Two leaf springs push apart from each other across a busbar contact, and four of these ties hold them together for good. The springs' outer faces are 18.8 mm apart where they are tied, and their holes are 3.2 mm in diameter. On its way the tie passes through 3.2 mm slits in two copper strips, which must stay free to move along it. Each tie carries about 140 N, and up to 180 N when the contact is opened. The whole clamp slides into a plastic cell 22 mm high at that point. With 320,000 wanted a year, closing has to be quick.

A screw and nut would be too tall for the cell and could work loose, so the tie is a rivet, headed at one end and spun over at the other. The cell leaves 1.6 mm beyond each spring. I make both heads 1 mm high and 5.5 mm across, which gives 20.8 mm overall and clears the 3.2 mm holes well.

The 3 mm shank leaves the copper strips 0.2 mm of play. Strength isn't the issue: 180 N on 7.1 mm² is 25 MPa, and the head shears at 180 / (3.14 x 3 x 1) = 19 MPa. Stainless 304 wire stays clean against the springs and forms cold, both in the header and when the second head is spun. The shape shown is the set one.

CAD program (CadQuery, mm):

```python
"""Rivet."""

import cadquery as cq

BAR_T = 6
RIVET_D = 3
RIVET_SEAT = 6.4
RIVET_HEAD = (5.5, 1)

blade_t = BAR_T

seat, r, k = blade_t / 2 + RIVET_SEAT, RIVET_HEAD[0] / 2, RIVET_HEAD[1]

result = (
    cq.Workplane("XY", origin=(0, 0, -seat - k))
    .circle(r)
    .extrude(k)
    .faces(">Z")
    .workplane()
    .circle(RIVET_D / 2)
    .extrude(2 * seat)
    .faces(">Z")
    .workplane()
    .circle(r)
    .extrude(k)
)
```
